Between a servo's arm and the lever of an aircraft's elevon, a rod passes on push and pull. Both arms are 1.5 mm thick with their outer faces in one plane, and have 1.3 mm holes, square to that plane and 96.1 mm apart. The arms swing about 23° each way, so the rod's ends must turn in the holes. Behind each arm a bought keeper 1 mm thick slips over the rod's end and snaps onto its shank. A stalled servo loads the rod with up to 9.4 N either way, and nothing supports it in between. It hangs in the open air under the wing, in damp grass at times. Two go into each aircraft, 6,000 a year.

Buckling decides the thickness, since the rod is long and unsupported. Wire of 1.2 mm runs freely in the 1.3 mm holes, and over 96.1 mm it buckles at π² × 190,000 MPa × 0.10 mm⁴ / 96.1² = about 20 N. That is more than twice the stall load.

Stainless spring steel stands the damp and keeps its length after a knock. Bending the wire makes the joints from the rod itself: both ends turn the same way and serve as pins, so there are no separate pivots to fit or lose.

The legs are 6 mm long from the rod's centre line. With the wire lying 1.3 mm off the arms, they pass through 1.5 mm of arm and the 1 mm keeper and stand out about 2 mm beyond. The bends have a radius of 1.5 mm.

The model, in build123d:

```python
"""Elevon rod."""

from build123d import *

HORN_DROP = 10
ELEVON_SERVO_AT = (96, 4.1)  # its shaft: ahead of the hinge, and above it
WIRE = 1.2
WIRE_BEND = 1.5
ARM = 9.5
ROD_FROM, ROD_TO = Vector(0, ELEVON_SERVO_AT[0], ELEVON_SERVO_AT[1] - ARM), Vector(0, 0, -HORN_DROP)
ROD_LENGTH = (ROD_TO - ROD_FROM).length
WIRE_LEG = 6
length = ROD_LENGTH

with BuildPart() as wire:
    with BuildLine(Plane.XZ):
        FilletPolyline((0, -WIRE_LEG), (0, 0), (length, 0), (length, -WIRE_LEG), radius=WIRE_BEND)
    with BuildSketch(Plane.XY.offset(-WIRE_LEG)):
        Circle(WIRE / 2)
    sweep()

result = wire.part
```
